- Holds an ultrasonic range sensor behind a robot's nose, with its two round cans looking out. They should end flush with the nose and never stand proud.
- Datum: midway between the cans, on the nose wall's inner face. Left and right are as seen from in front of the nose, facing the cans.
- The nose's outermost face is 7 mm ahead. Openings of 17 mm pass the cans, at 26 mm centres.
- The wall has one free 4 mm hole, 13.5 above the datum, reached from the front by an M3 screw.
- Sensor: board 45 x 20 x 1.6, cans 16 across standing 12.4 from it. Its 2 mm holes are at 20.5 left, 8.5 up and 20.5 right, 8.5 down.
- The wall is flat from 12 below to 21 above, and a side wall stands 27 to the left.
- Dust, damp, vibration. 100 a year.

The holder's thickness sets how far the cans reach. At 6 mm they stand 12.4 - 6 = 6.4 mm ahead of the wall's inner face, 0.6 mm short of the nose's outside. A powder print varies by about 0.3 mm, and a plate that comes out at 5.7 mm still leaves the cans 0.3 mm short. A 5.5 mm plate would leave only 0.1 mm, and one that came out at 5.2 mm would let them stand 0.2 mm proud.

It is a flat plate, 46 x 22 mm, with two 16.6 mm holes that steady the cans. The tip of a wheel screw comes through the side wall to 24 mm left of the datum, beside the plate's back edge. A 48 mm plate would touch it; this one clears it by 1 mm and still backs the whole 45 mm board. The sensor's board lies on its back, on two thread-forming screws in 1.5 mm holes.

Only one hole in the wall is free, so a tab rises to 18 mm above the datum and takes a melted-in M3 insert in a 4 mm hole. The cans in their openings keep the plate from turning on that screw.

PA12 insulates the board from the metal wall and holds small screws. Printed from powder, lying flat, it needs no mould at 100 a year.

The part in build123d (millimetres):

```python
"""Sensor holder. The origin is the datum: x runs right as seen from the front, y up, and z ahead, the way the cans look."""

from build123d import *

X, Y, Z = Vector(1, 0, 0), Vector(0, 1, 0), Vector(0, 0, 1)
SIDES = (-1, 1)
SONAR_PITCH = 26
SONAR_D = 16
SONAR_HOLES, SONAR_SCREW_Z, SONAR_HOLDER_T = [(-20.5, 8.5), (20.5, -8.5)], 13.5, 6  # the thickness keeps the cans 0.6 short of the nose's outside


def outline(*corners):
    """A closed sketch through corners (u, v) or (u, v, radius)."""
    with BuildSketch() as sketch:
        points = [c[:2] for c in corners]
        area = sum(a[0] * b[1] - b[0] * a[1] for a, b in zip(points, points[1:] + points[:1]))
        Polygon(*(points if area > 0 else points[::-1]), align=None)
        for corner in corners:
            if len(corner) > 2:
                fillet(sketch.vertices().sort_by_distance(corner[:2])[0], corner[2])
    return sketch.sketch


def pad(axis, span, sketch, mode=Mode.ADD):
    """Extrudes a sketch along an axis from span[0] to span[1]. It is drawn in (y, z), (x, z) or (x, y)."""
    plane = {"x": Plane.YZ.offset(span[0]), "y": Plane.XZ.offset(-span[0]), "z": Plane.XY.offset(span[0])}[axis]
    extrude(plane * sketch, amount=span[1] - span[0], dir={"x": X, "y": Y, "z": Z}[axis], mode=mode)


with BuildPart() as holder:
    # its left edge clears a screw's tip in the side wall by 1
    pad("z", (-SONAR_HOLDER_T, 0), outline((-23, -11, 2), (23, -11, 2), (23, 11, 2), (8, 11), (5, 18, 2), (-5, 18, 2), (-8, 11), (-23, 11, 2)))
    with Locations(*[(s * SONAR_PITCH / 2, 0) for s in SIDES]):
        Hole(SONAR_D / 2 + 0.3)
    with Locations(*SONAR_HOLES):
        Hole(0.75)
    with Locations((0, SONAR_SCREW_Z)):
        Hole(2)  # for a heat-set insert

result = holder.part
```
